The upper and lower skins of our wing, 0.9 mm plastic, meet edge to edge along the leading edge. There they have no area for glue. Design the piece that joins them from inside, in the bay between two ribs whose facing sides stand 703 and 941 mm from the aircraft's centreline.

The leading edge sweeps back 86 mm over this bay. The section is symmetric and blunt: 9 mm behind the leading edge the wing is 25 mm thick at the inner rib and 21 mm at the outer one, measured outside. Light formers between the ribs begin 12 mm behind the leading edge.

The seam gets the full airstream, knocks from grass on landing, and hot sun. The outside must stay smooth. One in each wing, so 120 a year.

Two thin edges need a common backing, so the piece is a curved channel that fills the inside of the nose and bonds to both skins. The curve changes along the bay, with sweep and taper together. Sintered PA12 gives that shape directly, without a mould.

It follows the skins' inside with 0.12 mm left for glue, and runs from rib to rib with the same gap at each end, so it can be bonded to them too. Its edges stand square to the skin from a point 9 mm back on the outside, so inside the sloping nose they reach 10 mm back from the leading edge. That gives each skin a glue strip along the whole bay and leaves 2 mm before the formers.

The wall is 0.9 mm, as thick as the skins. The nose is then double where grass strikes it, and the piece can still give a little to follow the formed skins. Nothing passes through the skins, so the outside stays smooth.

CAD program (CadQuery, mm):

```python
"""Outer nose strip."""

import math
import cadquery as cq

SPAN = 2400
BOND = 0.12  # glue line
PLY = 3
THIN_PLY = 2
PRINT_WALL = 0.9
ROOT_X = 106.6
TIP_X = 1183
LE_CRANK, LE_SWEEP, LE_BLEND = (513, 1456), (61, 18.5), 70
TE_CRANK, TE_SWEEP, TE_BLEND = (590, 2155), (-22, -7.5), 60
TE_ROOT, TE_ROOT_BLEND = 215, 25  # inboard of this the trailing edge runs square
ROOT_HALF, TIP_HALF, TE_HALF = 48, 18, 1.1  # half thicknesses
FOIL_NOSE, FOIL_TAIL = 0.07, 2.8  # wing section
WING_SKIN = 0.9
RIB_X = (110, 279, 470, 702, 942)
TIP_BLOCK = 10
RIB_PLY = (PLY, PLY, PLY, THIN_PLY, THIN_PLY)
NOSE_LAP = 9


def tan(degrees):
    return math.tan(math.radians(degrees))


def steps(first, last, count):
    return [first + (last - first) * k / count for k in range(count + 1)]


def spline(points):
    return cq.Edge.makeSpline(points, parameters=list(range(len(points))))


def loop(*runs):
    """A closed outline of splines, joined by straight lines where their ends lie apart."""
    edges = []
    for run, following in zip(runs, (*runs[1:], runs[0])):
        edges.append(spline(run))
        if (run[-1] - following[0]).Length > 1e-6:
            edges.append(cq.Edge.makeLine(run[-1], following[0]))
    return cq.Wire.assembleEdges(edges)


def bend(distance, blend):
    """A ramp that starts at 0, rounded over the blend."""
    return blend * math.log1p(math.exp(distance / blend))


def leading_edge(x):
    inner, outer = map(tan, LE_SWEEP)
    return LE_CRANK[1] + outer * (x - LE_CRANK[0]) - (inner - outer) * bend(LE_CRANK[0] - x, LE_BLEND)


def trailing_edge(x):
    inner, outer = map(tan, TE_SWEEP)
    return TE_CRANK[1] + outer * (x - TE_CRANK[0]) - (inner - outer) * bend(TE_CRANK[0] - x, TE_BLEND) + inner * bend(TE_ROOT - x, TE_ROOT_BLEND)


def foil(t, half, tail=TE_HALF):
    """Half the thickness at the share t of the chord."""
    return tail * t + half * math.sqrt(1 - math.exp(-t / FOIL_NOSE)) * (1 - t ** FOIL_TAIL)


def chord_shares(last=1.0, count=28):
    return [last * (1 - math.cos(math.radians(angle))) / (1 - math.cos(math.radians(150))) for angle in steps(0, 150, count)]


def wing_surface(x, t):
    half = TIP_HALF + (ROOT_HALF - TIP_HALF) * ((SPAN / 2 - x) / (SPAN / 2 - ROOT_X)) ** 1.3
    return cq.Vector(x, leading_edge(x) + t * (trailing_edge(x) - leading_edge(x)), foil(t, half))


def wing_normal(x, t):
    return (wing_surface(x + 0.1, t) - wing_surface(x - 0.1, t)).cross(wing_surface(x, t + 1e-7) - wing_surface(x, t)).normalized()


def wing_point(x, t, inset=0):
    n = wing_normal(x, t)
    across = cq.Vector(0, n.y, n.z if t else 0)
    return wing_surface(x, t) - across * (inset / across.Length ** 2)


def share(x, y):
    return (y - leading_edge(x)) / (trailing_edge(x) - leading_edge(x))


INSIDE = WING_SKIN + BOND
bay = 3


def run(x, inset):
    upper = [wing_point(x, t, inset) for t in chord_shares(share(x, leading_edge(x) + NOSE_LAP), 6)]
    return [*upper[:0:-1], *(cq.Vector(p.x, p.y, -p.z) for p in upper)]


faces = [*(x - thickness / 2 for x, thickness in zip(RIB_X, RIB_PLY)), TIP_X - TIP_BLOCK]
sections = [
    loop(run(x, INSIDE), run(x, INSIDE + PRINT_WALL)[::-1])
    for x in steps(faces[bay] + RIB_PLY[bay] + BOND, faces[bay + 1] - BOND, 8)
]
strip = cq.Solid.makeLoft(sections)

result = cq.Workplane(obj=strip)
```
